A stand-on mower needs a guard along the top and back of each drive wheel, fixed to an upright 5 mm steel side plate whose edge runs, measured forwards and upwards from the wheel's axle, through (280, 320), (−235, 320), (−370, 230) and (−450, 100) mm. The tyre has a radius of 270 mm, and its inner side runs 25 mm outboard of the plate; on one side of the machine a battery box may also rest up to 120 N on the guard's outer edge, between 59 and 261 mm ahead of the axle. It meets wet grass, grit and fertiliser, and 3,000 are needed a year.

The guard has to follow the plate's edge, so I make it one strip with three flats and two bends, its upper face flush with that edge. It is 4 mm S235, laser-cut, folded with a 4 mm inside radius, welded to the plate's outer face and powder-coated with it.

At 60 mm wide it closes the 25 mm gap beside the tyre and reaches 35 mm past the tyre's inner side. Its underside is 316 mm above the axle, which leaves 46 mm over the tread; the sloping parts stand farther off.

The battery box is the only steady load. With 120 N on the outer edge, the weld line sees 120 × 60 = 7,200 N·mm. Over the box's 202 mm of length that is 13 MPa in 4 mm sheet. The strip has no holes, lips or handed features, so one piece fits both sides.

CAD program (CadQuery, mm):

```python
"""Fender. x runs forward from the wheel's axle, z up from the ground, which lies 270 mm below the axle; y = 0 is the middle of the width."""

import cadquery as cq

SHEET = 4
FENDER_Z = 590
FENDER_W = 60
FENDER = [(280, FENDER_Z), (-235, FENDER_Z), (-370, 500), (-450, 370)]


def strip(points, t):
    """The far side of a bent sheet that lies left of the points."""
    far = []
    ways = [(cq.Vector(*b) - cq.Vector(*a)).normalized() for a, b in zip(points, points[1:])]
    for (x, y), a, b in zip(points, ways[:1] + ways, ways + ways[-1:]):
        mitre = (a + b) * (t / (1 + a.dot(b)))
        far.append((x - mitre.y, y + mitre.x))
    return far


inside = strip(FENDER, SHEET)

result = cq.Workplane("XZ").polyline(FENDER + inside[::-1]).close().extrude(FENDER_W / 2, both=True)

# the bends: inside radius SHEET, outside radius 2 * SHEET
for corners, radius in ((FENDER[1:-1], 2 * SHEET), (inside[1:-1], SHEET)):
    for x, z in corners:
        result = result.edges(cq.selectors.NearestToPointSelector((x, 0, z))).fillet(radius)
```
